In this lifter's welded frame, two vacuum tanks run parallel above and below a central well. We need the plate that closes their ends on one side and separates the well from an equipment bay.

Measure y from the frame's centreline and z from the bay floor's underside, upward to the operator. The tanks are rectangular tubes with 3 mm walls. They cover y = 140 to 200 on both sides and z = 0 to 100. Below z = 0 the well is another 60 mm deep, and slanting webs close it beyond y = ±102.

Through each tank runs a 30 mm conduit at y = ±170, z = 72. Each tank also has a round port boss, 18 mm across, at y = ±154, z = 42. Both pass through your plate, and all joints must be airtight at 85 kPa of vacuum. The hub plate, on which the whole frame hangs, is welded to your plate inside the well, and two arm sockets are welded under its shoulders. The lifter weighs 92 kg and carries 800 kg, upright or flat. Outdoors. 400 a year.

One plate can close both tanks and the well between them, which saves separate end caps and their welds. It is T-shaped: 400 x 100 mm across the tanks, with a neck 204 mm wide and 60 mm deep that fills the well as far as the webs.

The vacuum hardly loads it. Across the 54 mm inside a tank, 85 kPa gives about 0.085 × 54² / (2 × 4²) = 8 MPa. The lifted load asks more. With the lifter flat, take it that the hub plate brings half of the 800 kg and of the lifter's own 92 kg, 4.4 kN, to the middle of each end plate. As a beam 160 mm deep across the 280 mm between the tanks, the plate then sees 4400 × 280 / 4 / (4 × 160² / 6) = 18 MPa, which is still little for S355. The sockets' bending spreads through webs, bay floor and plate and is not in this sum; a proof load on the welded frame has to show that it holds.

The 4 mm thickness also suits the welding: it is close to the tanks' 3 mm walls, so both sides of the seam heat alike.

The plate is laser-cut from S355. The holes are 30.4 and 18.4 mm, which leaves the conduits and bosses 0.2 mm all round, a gap that a fillet weld seals easily. Nearly 10 mm of plate is left between the two holes. The plate is symmetrical about the centreline, so the same piece serves at either end of the tanks. It is painted with the frame.

The model, in build123d:

```python
"""Side wall. Wall between the well and a bay, and end plate of both tanks.

Drawn flat: X is the brief's y and Y its z, from the same zero. The constants ending in _Z count from 96 mm below that zero.
"""

import math
from build123d import *

def sin(degrees):
    return math.sin(math.radians(degrees))


ARM_ANGLE = 35
ARM_Z = 66
TUBE = 60
FRAME_Z1 = ARM_Z + TUBE / 2
BODY_Y = 200
TANK_W = 60
TANK_H = 100
WELL = BODY_Y - TANK_W
WEB_LEG = 66
SIDE_WALL_T = 4
SIDE_WALL_NECK = WELL - WEB_LEG * sin(ARM_ANGLE)
CONDUIT_D = 30
CONDUIT_Y = 170
CONDUIT_Z = 168
TANK_PORT_Y = 154
TANK_PORT_Z = 138
PORT_BOSS_D = 18

with BuildPart() as wall:
    with BuildSketch():
        Rectangle(2 * BODY_Y, TANK_H, align=(Align.CENTER, Align.MIN))
        Rectangle(2 * SIDE_WALL_NECK, TUBE, align=(Align.CENTER, Align.MAX))
    extrude(amount=SIDE_WALL_T)
    with Locations(*[(s * CONDUIT_Y, CONDUIT_Z - FRAME_Z1) for s in (-1, 1)]):
        Hole(CONDUIT_D / 2 + 0.2)
    with Locations(*[(s * TANK_PORT_Y, TANK_PORT_Z - FRAME_Z1) for s in (-1, 1)]):
        Hole(PORT_BOSS_D / 2 + 0.2)

result = wall.part
```
